- Rear cover of a robot's upper body. It carries a touch screen and a stop button, and comes off while the head stays on.
- Heights from the floor, depths from the side-seam plane.
- Front shell at the seam, half widths: 105 mm at 930, 138 at 1,060, 48 at 1,270. From 1,099 to 1,227 its shoulders reach 146.
- Neighbours' edges: skirt 930, head 1,292, arm plates 147 mm to each side.
- Three M5 posts end at depth 101 mm: in the middle at 1,045, and 70 mm to each side at 1,170.
- Screen centred at 1,108: glass 165 × 100 mm, board 181 × 108 mm. Four 7 mm bosses of its frame pass the cover, at ±87.3 and ±50.8 mm.
- 22 mm stop button at 1,006.
- Load: 110 N from a hand.
- 100 a year.

A hundred large curved covers a year suit vacuum forming: ABS sheet drawn over one raised tool to a 3 mm wall, then routed openings. The tool side is the inside, which has to meet the posts exactly.

Screen and button need a flat seat, and the rounded back has none. I raise a panel to 104 mm depth, so its inner face lies on the posts at 101. Its sides lean 10° and the shell 2°, so that it leaves the tool.

The screen opening is 158 × 92 mm and laps the glass by about 4 mm all round. Holes of 7.5 mm pass the bosses, 5.5 mm the screws and 22.25 mm the button.

The edges keep clear of their neighbours: 1.5 mm above the skirt and 1 mm at each arm. The neck stops at 1,291 mm, just under the head, so the cover pulls straight back.

The model, in CadQuery:

```python
"""Torso back, drawn lying on its seam: Y is the height from the floor, Z the depth behind the seam plane."""

import math
import cadquery as cq

SIDES = (1, -1)  # the robot's right, then its left


def grid(x, y):
    return [(i * x, j * y) for j in (-1, 1) for i in SIDES]


WALL = 3
FIT = 0.15
DRAFT, SEAM = 2, FIT / 2  # each half leans in from its seam, and ends just short of it: room for glue, or a hairline where the halves butt
WAIST_Z = 930
CHIN_Z = 1292
WAIST_GAP, SHOULDER_GAP = 1.5, 1  # between shells that the frame carries separately
TORSO = [(912, 104, 84, 80, 2.2, 0), (930, 105, 84, 80, 2.2, 0), (955, 109, 85, 80, 2.2, 0), (1018, 129, 95, 84, 2.3, 7),
         (1060, 138, 104, 87, 2.35, 17), (1105, 142, 109, 89, 2.4, 25), (1150, 138, 104, 88, 2.4, 19), (1195, 134, 86, 81, 2.4, 6),
         (1224, 130, 67, 68, 2.4, 0), (1237, 116, 58, 60, 2.3, 0), (1244, 86, 54, 55, 2.2, 0), (1252, 60, 50, 51, 2, 0),
         (1270, 48, 48, 48, 2, 0), (1295, 47, 47, 47, 2, 0), (1315, 47, 47, 47, 2, 0)]
SHOULDER_X, SHOULDER_Z, SHOULDER_HALF, SHOULDER_DEEP, SHOULDER_N, BLEND = 147, 1163, 64, 49, 2.8, 4
BACK_Y, BACK_TOP, BACK_BOTTOM, BACK_HALF, BACK_FOOT, BACK_KNEE = 104, 1184, 978, 97, 44, 1040  # raised back panel
SCREEN_Z, SCREEN_CUT, STOP_Z, STOP_HOLE = 1108, (158, 92), 1006, 22.25
SCREEN_HOLES = grid(87.3, 50.8)
BEZEL_BOSS_D = 7
CLEAR = {3: 3.4, 4: 4.5, 5: 5.5, 6: 6.6}  # clearance holes for screws
BAR_Z = 1170
PILLARS = [(0, 1045), (70, BAR_Z), (-70, BAR_Z)]

# sections: centre (u, v), angle, half width, height over the seam, fullness
TORSO_BACK = [(0, z, 0, half, behind, n) for z, half, _, behind, n, _ in TORSO]
SHOULDER = [(u, SHOULDER_Z, -90, SHOULDER_HALF, SHOULDER_DEEP, SHOULDER_N) for u in (-SHOULDER_X - 18, 0, SHOULDER_X + 18)]


def fair(rows):
    """A cubic spline through the rows: the section at any share of the length, and that length."""
    steps = [math.hypot(b[0] - a[0], b[1] - a[1], max(abs(b[3] - a[3]), abs(b[4] - a[4]))) for a, b in zip(rows, rows[1:])]
    run, bends = [0], [[0] * len(rows[0]) for _ in rows]
    for step in steps:
        run.append(run[-1] + step)
    for _ in range(40):
        for k, (g, h) in enumerate(zip(steps, steps[1:]), 1):
            bends[k] = [(6 * ((c - b) / h - (b - a) / g) - g * p - h * q) / (2 * (g + h)) for a, b, c, p, q in zip(*rows[k - 1:k + 2], bends[k - 1], bends[k + 1])]
        bends[0], bends[-1] = bends[1], bends[-2]

    def row(share):
        passed = sum(r <= share * run[-1] for r in run)
        k = min(max(passed - 1, 0), len(steps) - 1)
        t = (share * run[-1] - run[k]) / steps[k]
        return [a + (b - a) * t - steps[k] ** 2 / 6 * t * (1 - t) * ((2 - t) * p + (1 + t) * q) for a, b, p, q in zip(*rows[k:k + 2], *bends[k:k + 2])]
    return row, run[-1]


def spot(row, share, turn):
    u, v, angle, half, high, n = row(share)
    c, s = math.cos(turn), math.sin(turn)
    r = (abs(c) ** n + abs(s) ** n) ** (-1 / n)
    x = r * c * (half - math.tan(math.radians(DRAFT)) * high * r * s)
    return cq.Vector(u + x * math.cos(math.radians(angle)), v + x * math.sin(math.radians(angle)), high * r * s)


def skin(row, share, turn, depth):
    """The point at that depth under the skin."""
    at = lambda a, b: spot(row, share + a, turn + b)
    normal = (at(1e-4, 0) - at(-1e-4, 0)).cross(at(0, 1e-3) - at(0, -1e-3)).normalized()
    u, v = row(share)[:2]
    outward = math.copysign(1, normal.dot(at(0, 0) - cq.Vector(u, v, 0)))
    return at(0, 0) - normal * (outward * depth)


def section(row, share, depth, plinth):
    count = 24
    points = [skin(row, share, math.pi * k / count, depth) for k in range(count + 1)]
    for k in (0, -1):
        points[k] = cq.Vector(points[k].x, points[k].y, 0)
    angle = math.radians(row(share)[2])
    way = cq.Vector(-math.sin(angle), math.cos(angle), 0)
    if share in (0, 1):  # both ends are flat
        points = [p - way * way.dot(p - points[0]) for p in points]
    curve = cq.Edge.makeSpline(points, parameters=list(range(count + 1)))
    flare = (points[0] - points[-1]).normalized() * (plinth * math.tan(math.radians(DRAFT)))
    drop = cq.Vector(0, 0, plinth)
    corners = [points[-1], points[-1] - flare - drop, points[0] + flare - drop, points[0]]
    return cq.Wire.assembleEdges([curve, *(cq.Edge.makeLine(a, b) for a, b in zip(corners, corners[1:]))])


def body(rows, depth, plinth):
    """The solid under the skin from that depth on: half a body on its seam, carried on below it by the plinth."""
    row, length = fair(rows)
    count = min(max(round(length / 10), 16), 44) if len(rows) > 3 else 1
    return cq.Workplane(obj=cq.Solid.makeLoft([section(row, k / count, depth, plinth) for k in range(count + 1)]))


def slab(x0, x1, y0, y1, z0=-50, z1=400):
    return cq.Workplane("XY", origin=(x0, y0, z0)).box(x1 - x0, y1 - y0, z1 - z0, centered=False)


def drill(points, d):
    """Through holes, square to the seam."""
    return cq.Workplane("XY", origin=(0, 0, -400)).pushPoints(points).circle(d / 2).extrude(800)


def back_panel(depth):
    """The raised, drafted housing of the screen and the stop button."""
    rise, corner, lean = 70, 20, 10
    side = [(BACK_FOOT, BACK_BOTTOM), (BACK_HALF, BACK_KNEE), (BACK_HALF, BACK_TOP)]
    spread = 4 - depth / math.cos(math.radians(lean)) + rise * math.tan(math.radians(lean))  # at the foot of the housing
    return (
        cq.Workplane("XY", origin=(0, 0, BACK_Y - rise))
        .polyline(side + [(-x, y) for x, y in side[::-1]])
        .close()
        .offset2D(-corner)
        .offset2D(corner + spread)
        .extrude(rise - depth, taper=lean)
        .faces(">Z")
        .edges()
        .fillet(8 - depth)
    )


def blend(part, swell, radius):
    """Both as one solid, filleted where their skins meet above the seam."""
    skins = [cq.Compound.makeCompound(piece.faces().vals()) for piece in (part, swell)]

    def is_joint(edge):
        middle = edge.positionAt(0.5)
        point = cq.Vertex.makeVertex(*middle.toTuple())
        return middle.z > 1 and all(s.distance(point) < 0.01 for s in skins)

    return part.union(swell).edges().filter(is_joint).fillet(radius)


def torso_body(depth, plinth):
    torso = body(TORSO_BACK, depth, plinth)
    for swell in (body(SHOULDER, depth, plinth), back_panel(depth)):
        torso = blend(torso, swell, BLEND + depth)
    return torso


def torso_half(top):
    return (
        torso_body(0, 10)
        .intersect(slab(-SHOULDER_X + SHOULDER_GAP, SHOULDER_X - SHOULDER_GAP, WAIST_Z + WAIST_GAP, top, SEAM))
        .cut(torso_body(WALL, 20))
    )


def shifted(points, x=0, y=0):
    return [(u + x, v + y) for u, v in points]


screen = (
    cq.Workplane("XY", origin=(0, SCREEN_Z, 0))
    .box(*SCREEN_CUT, 200, centered=(True, True, False))
    .edges("|Z")
    .fillet(4)
)

result = (
    torso_half(CHIN_Z - 1)
    .cut(screen)
    .cut(drill([(0, STOP_Z)], STOP_HOLE))
    .cut(drill(PILLARS, CLEAR[5]))
    .cut(drill(shifted(SCREEN_HOLES, y=SCREEN_Z), BEZEL_BOSS_D + 0.5))
)
```
